- One layer of the fixed iron in a two-phase stepper motor. The stack is 77 mm long and is also the motor's outer body.
- Rotor inside it: 34.86 mm diameter, 50 teeth, 1.8° a step, 3 N·m over the whole stack. Radial gap 0.07 mm. Torque ripple without current should be low.
- Windings: 42 turns of 0.5 mm wire a pole, laid by a needle that needs a 2.3 mm opening. A liner takes 1 mm off each slot wall.
- Positions from the motor's axis: four M3 tie screws at x ±25, y ±16 mm; M5 bolt heads, 8.5 mm across, pass the corners at ±23.57 mm.
- Outside: within 57 mm square.
- Layers must hold together before the screws go in.
- Up to 1,500 rpm; windings up to 130 °C.
- 3,060,000 a year.

Three million a year means a progressive die. I use 0.5 mm M400-50A: thinner sheet would lose less at top speed but needs more strokes for the same stack.

Eight poles stand at 45°, which is 6.25 rotor pitches of 7.2°. Neighbours are thus a quarter pitch apart, as two phases need. Each pole has six teeth at 6.9° instead of 7.2°, so they don't all line up at once and the ripple falls.

The pole neck is 5.5 mm wide. Its flux splits two ways behind the slot, so the back iron needs at least 2.75 mm; it has 3.1 mm at the sides. Slot mouths are 2.3 mm for the needle.

The outline is 56.2 mm square with corners recessed at 4.5 mm radius for the bolt heads. Screw holes are 3.4 mm.

Four half-sheared pegs, 2 mm across and 0.25 mm high, press into the next sheet with 0.02 mm of grip. The 35 mm bore is finished in the stack, because loose sheets can't hold H6 together.

CAD program (FreeCAD, mm):

```python
"""Stator lamination."""

import math
import FreeCAD as App
import Part
from FreeCAD import Vector

BODY = 56.2  # across the stack
SIDE = 38.1  # width of a side between the corner recesses
RECESS_R = 4.5
EDGE_R = 1.5
SCREW_GRID = (50, 32)
SCREW_HOLE = 3.4
SHEET = 0.5
BORE = 35
POLES = 8
POLE_STEP = 360 / POLES
POLE_TEETH = 6
POLE_TOOTH_STEP = 6.9  # a little under the rotor's 7.2, for low detent torque
POLE_GROOVE_W = 1.35
POLE_GROOVE_DEPTH = 0.8
POLE_W = 5.5  # carries the flux of 3 N m
POLE_ROOT = 19.1  # axis to where the neck meets the shoe
SHOE_ANGLE = 17
YOKE = 25  # axis to the bottom of the slots
SLOT_R = 0.4
MOUTH = 2.3  # passes the winding needle
LOCK_D = 2  # half-sheared pegs that lock each sheet to the next
LOCK_H = 0.25
LOCK_GRIP = 0.02
STATOR_LOCK_GRID = (31, 49)

Z = Vector(0, 0, 1)


def turned(point, angle):
    return App.Rotation(Z, angle).multVec(point)


def tan(angle):
    return math.tan(math.radians(angle))


def grid(pitch_x, pitch_y):
    return [Vector(i * pitch_x / 2, j * pitch_y / 2, 0) for i, j in ((1, 1), (-1, 1), (-1, -1), (1, -1))]


SCREWS = grid(*SCREW_GRID)
STATOR_LOCK_SPOTS = grid(*STATOR_LOCK_GRID)
POLE_ANGLES = [k * POLE_STEP for k in range(POLES)]
POLE_GROOVE_ANGLES = [pole + (k - POLE_TEETH / 2 + 1) * POLE_TOOTH_STEP for pole in POLE_ANGLES for k in range(POLE_TEETH - 1)]


def rounded_face(corners):
    """A polygon face from (point, corner radius) pairs; radius 0 leaves a corner sharp."""
    joints = []
    for i, (point, radius) in enumerate(corners):
        if radius == 0:
            joints.append((point, None, point))
            continue
        back = (corners[i - 1][0] - point).normalize()
        ahead = (corners[(i + 1) % len(corners)][0] - point).normalize()
        half = back.getAngle(ahead) / 2
        reach = radius / math.tan(half)
        middle = point + (back + ahead).normalize() * (radius / math.sin(half) - radius)
        joints.append((point + back * reach, middle, point + ahead * reach))
    edges = []
    for i, (start, middle, end) in enumerate(joints):
        if middle is not None:
            edges.append(Part.Arc(start, middle, end).toShape())
        edges.append(Part.LineSegment(end, joints[(i + 1) % len(joints)][0]).toShape())
    return Part.Face(Part.Wire(edges))


def body_outline(width):
    """A square with its corners recessed for the mounting bolts."""
    corner = [
        (Vector(width / 2, SIDE / 2, 0), EDGE_R),
        (Vector(SIDE / 2, SIDE / 2, 0), RECESS_R),
        (Vector(SIDE / 2, width / 2, 0), EDGE_R),
    ]
    return rounded_face([(turned(point, angle), radius) for angle in (0, 90, 180, 270) for point, radius in corner])


def slot_corners():
    """Half of the slot beside the pole on +x: mouth, neck root, neck top, slot middle."""
    side, middle = POLE_W / 2, tan(POLE_STEP / 2)
    mouth = (POLE_ROOT + side * tan(SHOE_ANGLE)) / (1 + middle * tan(SHOE_ANGLE))
    return [
        Vector(mouth, mouth * middle, 0),
        Vector(POLE_ROOT, side, 0),
        Vector(YOKE, side, 0),
        Vector(YOKE, YOKE * middle, 0),
    ]


def slot_room():
    """One slot without its mouth."""
    half = slot_corners()
    other = [turned(Vector(p.x, -p.y, 0), POLE_STEP) for p in half[2:0:-1]]
    corners = [(half[0], 0)] + [(p, SLOT_R) for p in half[1:] + other]
    return rounded_face(corners).extrude(Z * SHEET)


def slot_mouth():
    start = BORE / 2 - 1
    length = 2 * (POLE_ROOT - start)
    mouth = Part.makeBox(length, MOUTH, SHEET, Vector(start, -MOUTH / 2, 0))
    return mouth.rotated(Vector(), Z, POLE_STEP / 2)


def pole_groove():
    """The groove on +x, open towards the bore."""
    r = POLE_GROOVE_W / 2
    start = BORE / 2 - POLE_GROOVE_DEPTH
    end = BORE / 2 + POLE_GROOVE_DEPTH
    a, b = Vector(start, -r, 0), Vector(end - r, -r, 0)
    c, d = Vector(end - r, r, 0), Vector(start, r, 0)
    wire = Part.Wire([
        Part.LineSegment(a, b).toShape(),
        Part.Arc(b, Vector(end, 0, 0), c).toShape(),
        Part.LineSegment(c, d).toShape(),
        Part.LineSegment(d, a).toShape(),
    ])
    return Part.Face(wire).extrude(Z * SHEET)


def stator_sheet():
    room, mouth, groove = slot_room(), slot_mouth(), pole_groove()
    body = body_outline(BODY).extrude(Z * SHEET)
    body = body.cut(Part.makeCylinder(BORE / 2, SHEET))
    body = body.cut([room.rotated(Vector(), Z, a) for a in POLE_ANGLES])
    body = body.cut([mouth.rotated(Vector(), Z, a) for a in POLE_ANGLES])
    body = body.cut([groove.rotated(Vector(), Z, a) for a in POLE_GROOVE_ANGLES])
    return body.cut([Part.makeCylinder(SCREW_HOLE / 2, SHEET, p) for p in SCREWS])


spots = STATOR_LOCK_SPOTS
end_sheet = False

sheet = stator_sheet()
lock_depth = SHEET if end_sheet else LOCK_H
sheet = sheet.cut([Part.makeCylinder(LOCK_D / 2, lock_depth, p) for p in spots])
if not end_sheet:
    sheet = sheet.fuse([Part.makeCylinder((LOCK_D + LOCK_GRIP) / 2, LOCK_H, p + Z * SHEET) for p in spots])

result = sheet.removeSplitter()
Part.show(result)
```
